- Beds a battery in the control box of an outdoor robot that is carried about and knocked.
- Datum: the box's floor and the battery's centre.
- Battery: 200 x 130 mm, 62 mm high, 2.45 kg, in a soft plastic sleeve.
- A metal strap over the battery, fixed to the floor, stops 66 mm above it. The battery must be held against the strap without rattling.
- Two pads share the job, centred 50 mm each side of the battery's middle, across its 130 mm side.
- They must stay in place while the battery is lifted out.
- -20 to 70 C inside the box.
- 600 a year.

The strap leaves 4 mm under the battery. A hard strip of exactly 4 mm would rattle or jam with each battery's tolerance, so the pad is foam, 6 mm thick, squeezed by a third. That keeps the battery up against the strap and softens knocks.

EPDM foam stays elastic over the box's temperature range. Its adhesive back holds it to the floor when the battery comes out.

Each strip is 190 x 20 mm: 5 mm short of the battery at both ends, so that it does not bulge out, and wide enough that the battery's weight alone is only 24 N / 7,600 mm² = 3 kPa. Two strips near the edges keep the battery from rocking and use less foam than a full sheet. The corners are rounded to 3 mm, because a square corner is where a stuck strip starts to peel. The strips are cut flat from sheet, with no tool to buy.

The part in FreeCAD (millimetres):

```python
"""Battery pad. Zero is the middle of its underside, on the box's floor and 50 mm to one side of the battery's centre; x runs along the battery's 200 mm side."""

import FreeCAD as App
import Part
from FreeCAD import Vector

BATTERY = (200, 130, 62)
PAD_T = 6
PAD_W = 20

length = BATTERY[0] - 2 * 5
pad = Part.makeBox(length, PAD_W, PAD_T, Vector(-length / 2, -PAD_W / 2, 0))
pad = pad.makeFillet(3, [e for e in pad.Edges if e.BoundBox.ZLength > PAD_T / 2])

result = pad
Part.show(result)
```
